- A ledge across the undercut nose of a tracked robot. Water and wet sand that run down the nose should drip off it, ahead of the cooling fins under the floor.
- The nose is a flat 3 mm steel sheet, 456 wide and about 300 long down the slope. It leans back 26 degrees from the vertical, below an upright front face.
- The ledge sits about 90 mm down the slope from the upper bend, and must not stand out past the upright face, which leaves about 44 mm square to the slope there.
- The hull behind is sealed, so nothing may open it.
- Hosing, sand and the odd knock; no working load.
- It should come off when bent.
- 40 pieces a year.

Water clings to an undercut face, so the ledge has to stand out square from it and end in a free edge. An angle does that: a 42 mm foot flat on the nose and a 30 mm ledge, which stays about 12 mm behind the upright face.

I cut it from 3 mm S235 and bend it once. It is 410 long, which leaves 23 mm of the nose free at each end. Powder coating covers both legs before fitting.

Two M6 screws hold it, 370 apart, through 6.6 mm holes in the foot. They go into closed nuts in the nose, so the hull stays tight, and a bent rail is changed with one key. Welding would save the screws, but a knock would then mean repairing the hull's paint. Between the screws the foot only lies on the nose, so a little water will creep behind it.

CAD program (CadQuery, mm):

```python
"""Nose rail. The foot lies on the nose at z = 0, and z points square out of it; x runs across the nose to the robot's left, y up the slope.
y = 0 is the ledge's upper face, 88 down the slope from the upper bend, so the foot and its holes are below the ledge."""

import cadquery as cq

SIDES = (-1, 1)  # right, left
CLEAR = {3: 3.4, 4: 4.5, 5: 5.5, 6: 6.6, 8: 9, 10: 11, 12: 13.5}  # ISO 273 medium
RAIL_HALF = 205
RAIL_T = 3
RAIL_LEDGE = 30
RAIL_FOOT = 42
RAIL_SCREW = (185, 28)

RAIL_SCREWS = [(s * RAIL_SCREW[0], -RAIL_SCREW[1]) for s in SIDES]

# the inner radius of the bend is one thickness
rail = (
    cq.Workplane("YZ")
    .moveTo(-RAIL_FOOT, 0)
    .lineTo(-2 * RAIL_T, 0)
    .tangentArcPoint((0, 2 * RAIL_T), relative=False)
    .lineTo(0, RAIL_LEDGE)
    .lineTo(-RAIL_T, RAIL_LEDGE)
    .lineTo(-RAIL_T, 2 * RAIL_T)
    .tangentArcPoint((-2 * RAIL_T, RAIL_T), relative=False)
    .lineTo(-RAIL_FOOT, RAIL_T)
    .close()
    .extrude(RAIL_HALF, both=True)
)

screw_holes = cq.Workplane("XY").pushPoints(RAIL_SCREWS).circle(CLEAR[6] / 2).extrude(RAIL_T)
rail = rail.cut(screw_holes)

result = rail
```
